The large screwdriver bit of a pocket multitool has two working ends: one for slotted screws with slots of 1 mm or wider, one for H2 cross recesses to ISO 4757. Either end may go into the tool's holder. The bit must also fit an ordinary 6.35 mm hexagon socket.

The holder's socket is a 6.45 mm hexagon cut down to a thickness of 3.1 mm between two opposite corners. It is 16.4 mm deep. At 9.5 mm from its floor, a spring barb reaches 0.35 mm into one corner of the bit to keep it; a pull by hand must free it.

Design for 3 N m, and for hands that are wet or muddy. Owners lose bits, but count only the one supplied with each tool: 150,000 a year.

Both tips, the flutes and the dents can be formed at once by metal injection moulding, which pays at this number. The steel is 420 stainless, hardened to 55 HRC for the tips.

The shank is a 6.35 mm hexagon flattened to 3 mm. It keeps two opposite corners, 7.3 mm apart, and these turn it in an ordinary socket too. The bit is 25 mm long, so 8.6 mm stands out of the holder. There are dents 0.45 mm deep on both corners, 9.5 mm from each end, so the barb finds one whichever way the bit goes in.

The flat tip is 4.8 by 0.8 mm and thickens to the full 3 mm over 6.5 mm. The cross tip has 0.64 mm wings on a 1.45 mm core, and its flutes rise at 5.75 degrees. In the shank, 3 N m gives only about 210 MPa of shear. The tips are the weak places and have to be tested at that torque.

The model, in CadQuery:

```python
"""Bit."""

from math import cos, radians, sqrt, tan
import cadquery as cq

BIT = dict(af=6.35, t=3, length=25, tip=6.5, blade=4.8, flat=0.8, point=2.2, wing=0.64, core=1.45,
           dent=3)  # 1/4 inch hexagon (ISO 1173), flattened; cross for ISO 4757 H2
FLUTE_TAPER = 5.75  # the flutes of a cross rise from the core at its point as those of ISO 4757 do
CROSS_CONE = 26.5
BARB = 0.35


def bit_radius(bit):
    """Half the width over its corners."""
    return bit["af"] / 2 / cos(radians(30))


def flat_hexagon(bit, start, length):
    plane = cq.Workplane("YZ", origin=(start, 0, 0))
    slab = plane.rect(2 * bit["af"], bit["t"]).extrude(length)
    return plane.polygon(6, 2 * bit_radius(bit)).extrude(length).intersect(slab)


def cross_flutes(bit):
    """Four flutes leave the wings and a core between them; they rise gently as far as the screw's recess reaches, then run out."""
    r, wing, rise = bit_radius(bit), bit["wing"] / 2, tan(radians(FLUTE_TAPER)) / sqrt(2)
    root, deep, point = bit["core"] / sqrt(2) - wing, bit["tip"] / 2 - 0.5, cq.Vector(bit["length"] / 2, 0, 0)
    gentle = cq.Vector(-1, rise, rise) * deep
    run_out = cq.Vector(-deep, rise * deep, bit["t"] / 2 - wing - rise * deep)
    corners = [(wing, root), (root, wing), (r, wing), (r, r), (wing, r)]
    flutes = cq.Workplane()
    for start, step in ((point, gentle), (point + gentle, run_out)):
        outline = cq.Wire.makePolygon([start + cq.Vector(0, y, z) for y, z in corners], close=True)
        flute = cq.Solid.extrudeLinear(cq.Face.makeFromWires(outline), step)
        flutes = flutes.add(flute) if not flutes.objects else flutes.union(cq.Workplane(obj=flute))
    return flutes.mirror("XY", union=True).mirror("XZ", union=True)


bit = BIT

r, end, half, face = bit_radius(bit), bit["length"] / 2, bit["blade"] / 2, bit["t"] / 2
shank, point, slope = end - bit["tip"], bit["point"] / 2, tan(radians(CROSS_CONE))
dents = [p for x in (-bit["dent"], bit["dent"]) for p in ((x - 1, r), (x, r - BARB - 0.1), (x + 1, r))]

side = [(-end, half), (-shank - 2, half), (-shank, r), *dents, (shank, r),
        (shank + 1.5, half), (end - (half - point) / slope, half), (end, point)]
outline = (
    cq.Workplane("XY")
    .polyline(side + [(x, -y) for x, y in reversed(side)])
    .close()
    .extrude(r, both=True)
)
wedges = (
    cq.Workplane("XZ")
    .polyline([(-end, bit["flat"] / 2), (-shank, face), (-end, face)])
    .close()
    .polyline([(end, point), (end - (face - point) / slope, face), (end, face)])
    .close()
    .extrude(r, both=True)
    .mirror("XY", union=True)
)

result = flat_hexagon(bit, -end, 2 * end).intersect(outline).cut(wedges).cut(cross_flutes(bit))
```
